Each screw terminal of a relay socket clamps its wire against a thin contact strip. The part wanted here takes the screw's thread from below the strip.

- Screw: M3.5 x 0.6, tightened to 0.8 N m. Its tip reaches 5.1 mm below the strip, and it must still hold when backed out 2.1 mm.
- The strip has a 3.9 mm hole and is pulled down onto this part.
- It drops loose into a plastic pedestal, 7.9 x 8.6 mm in plan, which must stop it turning. Leave 0.1 mm of play and at least 1.1 mm of plastic on every side.
- Depth available below the strip: 6.2 mm.
- Dry cabinet air, -10 to 55 °C.
- 2.4 million a year, dropped in by hand.

A square shape resists turning in a plain pocket and needs no particular end up. The pedestal's 7.9 mm side sets the size: 5.3 mm across, with the play, leaves 1.2 mm of plastic at each side. Corners are rounded to 0.4 mm so that they do not cut into the pocket.

The height is 3.6 mm, about one thread diameter, or six pitches. With the screw backed out 2.1 mm, 3.0 mm is still engaged.

At 0.8 N m the screw pulls with about 1,100 N. The face left round the strip's 3.9 mm hole is 16 mm², so the pressure is about 70 MPa, light for steel.

At 2.4 million a year, cold heading from wire wastes little metal. C10C forms easily, is then pierced and tapped, and gets nickel plating against rust.

CAD program (build123d, mm):

```python
"""Nut."""

from build123d import *

THREAD = 3.5
NUT = 5.3
NUT_H = 3.6
NUT_R = 0.4

with BuildPart() as nut:
    with BuildSketch():
        RectangleRounded(NUT, NUT, NUT_R)
    extrude(amount=NUT_H)
    Hole(THREAD / 2)

result = nut.part
```
